Each eye of a table robot stands on a stalk above its ball-shaped head, and a shaft inside the stalk turns it. Design the stalk. It stands still, is in full view, and should look slender.

Measure along its axis from the ball's centre:
- The head's shell is 0.8 mm sheet, outside radius 91, with a 15 mm hole. The stalk must not rock on the curve or mark the paint beyond its foot.
- Inside, a captive M14 × 1 nut, 2.5 mm thick, has its outer face at 86.5. The stalk is put in by hand from outside.
- The shaft is 6 mm. It runs in two flanged plastic bushes, 8 mm outside and 6 mm long, one at each end.
- The upper bush's flange, 12 mm across, must sit at 137. The eye's centre is at 182.

Worst case, somebody lifts the robot by one eye: 12 N, taken crosswise. Two a year.

A hollow round part with a thread and two aligned bush seats is lathe work: 6061 aluminium, chromed for looks.

The foot is 26 mm across. A flat face would stand on the edge of the shell's hole with its rim in the air, so a 0.7 mm deep recess is cut between 14.1 and 24 mm diameter. The stalk then bears on a narrow rim and clears the curve inside it. Below, an M14 × 1 thread reaches to 82.5, right through the nut. A 2 mm relief under the foot lets the rim pull down fully.

An 8 mm bore runs from end to end, so both bushes sit on one axis, and its mouths are eased for pressing them in.

The waist is 11 mm, which leaves 1.5 mm of wall. Crosswise, 12 N at about 82 mm gives 984 N mm on 94 mm³, or 10 MPa, so the slender look costs no strength that matters. Radii of 4 and 12 mm lead from the waist to the foot and to the 26 mm head that carries the upper bush.

The model, in FreeCAD:

```python
"""Eye post."""

import math
import FreeCAD as App
import Part
from FreeCAD import Vector

UPPER_R = 91
POST_D, POST_WAIST, POST_TOP = 26, 11, 137
POST_THREAD = 14
POST_END = 82.5
POST_BORE = 8
FOOT_RECESS, FOOT_RECESS_DEEP = (14.1, 24), 0.7  # the foot stands on its rim


def leg(hypotenuse, other):
    return math.sqrt(hypotenuse**2 - other**2)


def section(corners):
    """Half section through corners (r, z); a third size rounds that corner."""
    points = [Vector(c[0], 0, c[1]) for c in corners]
    edges = []
    start = end = None
    for i, corner in enumerate(corners):
        p = points[i]
        enter = leave = p
        arc = None
        if len(corner) > 2:
            radius = corner[2]
            to_last = (points[i - 1] - p).normalize()
            to_next = (points[(i + 1) % len(points)] - p).normalize()
            half = to_last.getAngle(to_next) / 2
            enter = p + to_last * (radius / math.tan(half))
            leave = p + to_next * (radius / math.tan(half))
            middle = p + (to_last + to_next).normalize() * (radius / math.sin(half) - radius)
            arc = Part.Arc(enter, middle, leave).toShape()
        if end is None:
            start = enter
        else:
            edges.append(Part.LineSegment(end, enter).toShape())
        if arc:
            edges.append(arc)
        end = leave
    edges.append(Part.LineSegment(end, start).toShape())
    return Part.Face(Part.Wire(edges))


POST_SEAT = leg(UPPER_R, FOOT_RECESS[1] / 2)
THREAD_RELIEF = (POST_THREAD - 1.4, 2)  # diameter, width

POST_BELOW = [
    (POST_THREAD / 2 - 0.8, POST_END),
    (POST_THREAD / 2, POST_END + 0.8),
    (POST_THREAD / 2, POST_SEAT - THREAD_RELIEF[1]),
    (THREAD_RELIEF[0] / 2, POST_SEAT - THREAD_RELIEF[1]),
    (THREAD_RELIEF[0] / 2, POST_SEAT),
    (FOOT_RECESS[0] / 2, POST_SEAT),
    (FOOT_RECESS[0] / 2, POST_SEAT + FOOT_RECESS_DEEP),
    (FOOT_RECESS[1] / 2, POST_SEAT + FOOT_RECESS_DEEP),
    (FOOT_RECESS[1] / 2, POST_SEAT),
    (POST_D / 2, POST_SEAT),
]
POST_ABOVE = [(POST_D / 2, 95, 2.5), (POST_WAIST / 2, 97, 4), (POST_WAIST / 2, 124, 12), (POST_D / 2, 133, 3), (POST_D / 2, POST_TOP, 2)]
# the bore, countersunk at both ends
POST_HOLE = [
    (POST_BORE / 2 + 0.4, POST_TOP),
    (POST_BORE / 2, POST_TOP - 0.4),
    (POST_BORE / 2, POST_END + 0.4),
    (POST_BORE / 2 + 0.4, POST_END),
]

post = section([*POST_BELOW, *POST_ABOVE, *POST_HOLE]).revolve(Vector(0, 0, 0), Vector(0, 0, 1), 360)

result = post
Part.show(result)
```
